This bearing sits in the upper eye of a small engine's aluminium connecting rod and runs on the hardened wrist pin.

Requirements:
- Rod eye: 5.2 mm bore (H6), 4.4 mm wide. The bearing must stay fixed in it and not stand out at either side.
- Pin: 3.99 mm, ground. Running play 0.02 to 0.04 mm once fitted.
- The rod rocks 17 degrees each way, at up to 34,000 rpm.
- Load: 1,200 N push.
- Oil comes only with the fuel mixture, through one 1 mm hole that enters the eye at the middle of its width. It must reach the pin whatever angle the bearing is fitted at.
- Quantity: 5,000 a year.

Phosphor bronze runs well on a hardened pin with little oil. The pressure is 1,200 / (3.99 x 4.1) = 73 MPa, on a motion that only rocks.

The bush is turned from bar to 5.22 mm, so it presses in 0.02 mm tight. Pressing closes the bore by about 0.01 mm; I make it 4.03 mm, which leaves 0.03 mm of play on the pin. Its length equals the eye's width, 4.4 mm.

A groove 0.8 mm wide and 0.2 mm deep runs round the outside at mid-length. It meets the rod's oil hole at any angle and feeds a 1 mm cross hole through both walls, so nobody has to line the bush up. About 0.4 mm of wall stays under the groove. One end has a 0.3 mm long lead outside for pressing, and a 0.3 mm chamfer inside that guides the pin.

CAD program (FreeCAD, mm):

```python
"""Small end bush."""

import FreeCAD as App
import Part
from FreeCAD import Vector

PRESS = 0.02
WRIST_PIN = 4
SMALL_END = (7.6, 5.2)
ROD_W = 4.4
SMALL_BORE = WRIST_PIN + 0.03
BUSH_CHAMFER = 0.3
OIL_HOLE = 1
OIL_RING = (0.2, 0.8)

d = SMALL_END[1]
bore = SMALL_BORE

outer_r = (d + PRESS) / 2
groove_r = d / 2 - OIL_RING[0]

# Half section with the oil groove and the chamfers at the top end
points = [
    Vector(x, 0, z)
    for x, z in [
        (bore / 2, -ROD_W / 2),
        (outer_r, -ROD_W / 2),
        (outer_r, -OIL_RING[1] / 2),
        (groove_r, -OIL_RING[1] / 2),
        (groove_r, OIL_RING[1] / 2),
        (outer_r, OIL_RING[1] / 2),
        (outer_r, ROD_W / 2 - 0.3),
        (outer_r - 0.1, ROD_W / 2),
        (bore / 2 + BUSH_CHAMFER, ROD_W / 2),
        (bore / 2, ROD_W / 2 - BUSH_CHAMFER),
    ]
]
section = Part.Face(Part.makePolygon(points + [points[0]]))
bush = section.revolve(Vector(0, 0, 0), Vector(0, 0, 1), 360)

# Oil hole across both walls
oil_hole = Part.makeCylinder(OIL_HOLE / 2, 10, Vector(-5, 0, 0), Vector(1, 0, 0))

result = bush.cut(oil_hole).removeSplitter()
Part.show(result)
```
